This is the outer half of a lift arm on a slope mower; each machine has two, so 120 a year. It links the frame's pivot, the lift cylinder and the toolbar.

All points are (u, v) from the rotor's axis, u to the rear and v up when the mowing head is level; both axes turn with the arm:
- pivot tube, 48 mm outside diameter, at (688, 13);
- cylinder pin, 25 mm, at (242, 248);
- toolbar's flat rear face, from (123, 298) to (315, 33).

At the bottom of the stroke the front edge of the frame's floor comes to (470, 7), and the arm must not touch it. From there the floor runs back, 40 mm below the pivot's centre. An inner half shares the load, across a gap of 76 mm. A 6 mm web is welded between the two halves, from the toolbar to the pivot tube, and stiffens them sideways. An M10 x 16 bolt screws in from the outside at (248, 174). The cylinder pulls with up to 25.8 kN, so 12.9 kN comes on this half, toward the pivot's end. Mud, rain and jolts are normal.

All three neighbours lie in one plane, so the arm is one flat plate: 8 mm S355, laser-cut. The pin presses on its hole with 12,900 / (25 x 8) = 65 MPa.

A straight edge 306 mm long is welded to the toolbar. From there the plate tapers to a rounded end about the pivot. Its hole there is 48.4 mm, so the tube slides through and is welded round. The pin hole keeps about 21 mm of metal to the nearest edge. The program shows it finished, at 25 mm; the laser cuts it at 24 mm, to leave metal for the reamer. It is reamed after welding, in line with the hole in the inner half, because the welds would pull the two apart.

The lower edge passes through (465, 16), which leaves about 8 mm to the floor's front edge at the bottom of the stroke. Under the pivot the arm reaches 33 mm down, which leaves 40 - 33 = 7 mm, the smallest gap. Corners at the bends of the outline have large radii, up to 100 mm. An M10 thread at (248, 174) takes a bolt.

CAD program (build123d, mm):

```python
"""Outer arm. x is u and z is v, from the rotor's axis; y = 0 is the middle of the plate.

PIVOT and ROTOR are (x, z) on the machine, with the mowing head raised and tilted by HEAD_TILT; HEAD turns them into u and v.
"""

import math
from build123d import *

PIVOT = (-100, 215)
ARM_T = 8
PIN_D = 25
KEEPER_REACH = 32
PIVOT_TUBE_D = 48
ARM_BOLT = (248, 174)
ARM_THROAT = (465, 16, 100)  # u, v and radius: it clears the frame's floor at the bottom of the stroke, with the cylinders fully out
TOOLBAR_T = 8
ROTOR, HEAD_TILT = (-743, 461), 22
ROD_PIN = (242, 248)
BACK_TOP = (104, 306)
BACK_LEAN = 36
BACK_L = 340
BACK_T = 5


def way(degrees):
    return Vector(math.cos(math.radians(degrees)), math.sin(math.radians(degrees)))


def rounded(points, closed=True):
    """Lines through the points (Vector, radius), with an arc at each corner that has a radius."""
    corners = []
    for k, (p, r) in enumerate(points):
        if not r:
            corners.append((p, None, p))
            continue
        a, b = (points[k - 1][0] - p).normalized(), (points[(k + 1) % len(points)][0] - p).normalized()
        half = math.radians(a.get_angle(b)) / 2
        corners.append((p + a * (r / math.tan(half)), p + (a + b).normalized() * (r / math.sin(half) - r), p + b * (r / math.tan(half))))
    edges = []
    for k, (start, middle, end) in enumerate(corners):
        if middle is not None:
            edges.append(Edge.make_three_point_arc(start, middle, end))
        following = corners[(k + 1) % len(corners)][0]
        if (closed or k < len(corners) - 1) and (following - end).length > 1e-6:
            edges.append(Edge.make_line(end, following))
    return Wire(edges)


def upward(face):
    return face if face.normal_at().Z > 0 else -face


def outline(*points):
    """A face through corners (x, y) or (x, y, radius)."""
    return upward(Face(rounded([(Vector(p[0], p[1]), p[2] if len(p) > 2 else 0) for p in points])))


def holes(d, *points):
    with Locations(*[(p[0], p[1]) for p in points]):
        Circle(d / 2, mode=Mode.SUBTRACT)


HEAD = Pos(ROTOR[0], 0, ROTOR[1]) * Rot(0, HEAD_TILT, 0)


def on_back(s, out=0):
    """(u, v) at s down the head's sloping back, and out behind its middle."""
    return tuple(Vector(BACK_TOP) + way(BACK_LEAN - 90) * s + way(BACK_LEAN) * out)[:2]


HEAD_PIVOT = (HEAD.inverse() * Pos(PIVOT[0], 0, PIVOT[1])).position
HEAD_PIVOT = (HEAD_PIVOT.X, HEAD_PIVOT.Z)
keeper = False

(u, v), face = HEAD_PIVOT, BACK_T / 2 + TOOLBAR_T
with BuildPart() as arm:
    with BuildSketch(Plane.XZ):
        add(outline(on_back(34, face), on_back(BACK_L, face), ARM_THROAT, (u + 34, v - 39, 34), (u + 34, v + 32, 34), (528, 66, 100), (262, 281, 25)))
        holes(PIVOT_TUBE_D + 0.4, HEAD_PIVOT)
        holes(PIN_D, ROD_PIN)
        if keeper:
            holes(8, (ROD_PIN[0], ROD_PIN[1] - KEEPER_REACH))
        else:
            holes(10, ARM_BOLT)
    extrude(amount=ARM_T / 2, both=True)

result = arm.part
```
